Please design the floor and the roof of a welded incubator chamber. Inside, the chamber is 370 mm wide and 385 mm from floor to roof. Both pieces run 347 mm back from the mouth to the rim of the back panel. That rim, and the gasket at the mouth, have 32 mm inside corner radii. The side walls and the back panel are 0.8 mm stainless and butt welded. A 2 mm stainless flange is welded round the outside, 6.5 mm behind the mouth.

The side walls are flat sheets with a pressed relief that starts 45 mm from the floor and from the roof. Where the seam to them lies is your choice, but it must be on flat metal and easy to grind and wipe. A water pan of about 2.1 kg stands on the floor, which rests on foam over most of its area. The air is at 37 °C and 95 % humidity, and users wipe with 70 % ethanol. Volume: 3,000 chambers a year.

Floor and roof face the same neighbours, so one piece serves for both, turned over: 6,000 a year from one drawing. It is a shallow U in 0.8 mm stainless 304, which stands the moisture and ethanol and matches the sheet it is welded to. The foam carries the pan's weight, so the floor needs no ribs.

The blank is laser cut and its two corners are rolled to 32 mm inside, to follow the back panel and the gasket. The legs rise 38 mm: the radius plus 6 mm of straight metal. The seam therefore lies on flat sheet, 7 mm short of the side wall's relief, where it can be welded and ground flush. No seam runs in a corner, where dirt would collect.

The model, in FreeCAD:

```python
"""Chamber roof. The floor is the same piece.

Drawn the floor's way up: z = 0 is the inner face, and y = 0 lies halfway between the mouth and the back panel's rim.
"""

import FreeCAD as App
import Part
from FreeCAD import Vector

SKIN = 0.8
WALL = 185
CHAMBER_DEPTH = 363
CORNER = 32
BACK_DISH, ROOF_LEG = 16, 38
WRAP = CHAMBER_DEPTH - BACK_DISH


def rounded_block(x, bottom, radius):
    """A block from bottom up to ROOF_LEG, x to each side, with the two lower edges that run along y rounded."""
    block = Part.makeBox(2 * x, WRAP, ROOF_LEG - bottom, Vector(-x, -WRAP / 2, bottom))
    lower = [
        e for e in block.Edges
        if abs(e.CenterOfMass.z - bottom) < 1e-4 and abs(abs(e.CenterOfMass.x) - x) < 1e-4
    ]
    return block.makeFillet(radius, lower)


outside = rounded_block(WALL + SKIN, -SKIN, CORNER + SKIN)
inside = rounded_block(WALL, 0, CORNER)
roof = outside.cut(inside)

result = roof
Part.show(result)
```
